The motor of a track sits on one side and its cable arrives on the other. The cable has to cross between the side plates without meeting belt, rollers or chain, and without oil or grit from them reaching it.

- Plates: inner faces 98 mm apart, each 5 mm thick, with 20.3 mm holes in line.
- Cable: 6 mm, fitted with a plug 15 mm across that must go through.
- The entry side is closed by a slit rubber grommet made for a 17 mm bore, with a 20 mm collar.
- The nearest moving parts are rollers 32 mm across, centred 45 mm from the crossing's axis.

Apart from the grommet's collar, nothing may project past the plates' outer faces. The only load is an occasional tug on the cable. Twelve a year, used wet.

A tube that lies in both plates answers all of this. Its bore is 17 mm, which passes the 15 mm plug and suits the grommet.

Acetal is easy to turn, takes no harm from water and is kind to the cable's sheath. With hardly any load, thin walls are enough: 2.5 mm between the plates, where the tube is 22 mm across, and 1.5 mm in the tenons.

The 20 mm tenons reach through the plates and end flush. The shoulders behind them stand 97.8 mm apart, so the duct has 0.1 mm of play at each end and is held by the plates alone. There is no screw to lose and nothing to glue. At 11 mm radius it stays 18 mm clear of the rollers.

Both mouths are chamfered, so that neither plug nor sheath catches. The piece is turned and drilled from each end.

The part in OpenSCAD (millimetres):

```openscad
// Cable duct. Its tenons lie in the two side plates.

$fn = 96;

LEAD_IN = 0.5;
PLATE_T = 5;
PLATE_IN = 98;
SHOULDER_PLAY = 0.1;  // at each end of what lies between the side plates without a screw
DUCT_D = 22;
DUCT_TENON_D = 20;
DUCT_BORE = 17;
TENON_CHAMFER = 0.3;

shoulder = PLATE_IN / 2 - SHOULDER_PLAY;
end = PLATE_IN / 2 + PLATE_T;

// Upper half of the section, as corners [radius, z] from the outside to the bore
half = [
    [DUCT_D / 2, shoulder],
    [DUCT_TENON_D / 2, shoulder],
    [DUCT_TENON_D / 2, end - TENON_CHAMFER],
    [DUCT_TENON_D / 2 - TENON_CHAMFER, end],
    [DUCT_BORE / 2 + LEAD_IN, end],
    [DUCT_BORE / 2, end - LEAD_IN],
];

rotate_extrude()
    polygon(concat(
        half,
        [for (i = [len(half) - 1 : -1 : 0]) [half[i][0], -half[i][1]]]
    ));
```
